- Lid over the rear half of a service hatch in the deck of a truck's leg. People step on it.
- Datum: the middle of that half, at deck height. The opening there is 400 mm long and 375 mm wide.
- The opening's two rear corners have a 50 mm radius. At the front another lid adjoins.
- The deck is 6 mm thick, and the lid's top must lie flush with it.
- Ledges, 6 mm thick, lie under the deck and reach 20 mm into the opening along both long sides. They have M6 threads 11 mm in from the opening's edge, 150 mm before and behind the datum.
- Load: one person, 1 kN in the middle.
- It is lifted off by hand for service.
- Left and right legs are mirror images. 60 a year.

The lid fills a 6 mm step, so it is 6 mm S235 plate, laser cut flat and powder coated. It measures 398 x 373 mm, which leaves a 1 mm gap all round. The rear corners have a 49 mm radius to follow the opening, and the front ones 5 mm.

A person in the middle bends it over the 335 mm between the ledges: 1000 × 335 / 4 = 84 N·m. Spread over the section beside the finger slot, 328 mm wide, that is 43 MPa. No ribs are needed underneath.

Four M6 countersunk screws keep the top free of heads to trip over. Lid and ledge together are 12 mm thick, the length of the screw.

A slot of 70 x 14 mm lies on the middle line for lifting the 7 kg plate. The lid is symmetrical about that line, so one piece fits both legs.

CAD program (CadQuery, mm):

```python
"""Leg cover."""

import cadquery as cq

SKIN = 6
HATCH_L = 400
HATCH_Y = (625, 1000)
HATCH_R = 50  # the leg's twist passes round these corners
HATCH_SCREWS_X, HATCH_SCREW_IN = (-150, 150), 11
CLEAR = {3: 3.4, 4: 4.5, 5: 5.5, 6: 6.6, 8: 9, 10: 11, 12: 13.5, 16: 17.5, 24: 26}  # ISO 273 medium
SINK = 2.24  # ISO 10642 head, in thread diameters

HATCH_HALF = (HATCH_Y[1] - HATCH_Y[0]) / 2

cover = (
    cq.Workplane("XY")
    .rect(HATCH_L - 2, 2 * (HATCH_HALF - 1))
    .extrude(-SKIN)
    # At this end its corners follow those of the hatch.
    .edges("|Z and <X")
    .fillet(HATCH_R - 1)
    .edges("|Z and >X")
    .fillet(5)
)

cover = (
    cover.faces(">Z")
    .workplane(origin=(0, 0, 0))
    .pushPoints([(15, 0)])
    .slot2D(70, 14)  # finger slot
    .cutThruAll()
)

cover = (
    cover.faces(">Z")
    .workplane(origin=(0, 0, 0))
    .pushPoints([(x, side * (HATCH_HALF - HATCH_SCREW_IN)) for x in HATCH_SCREWS_X for side in (-1, 1)])
    .cskHole(CLEAR[6], SINK * 6, 90)
)

result = cover
```
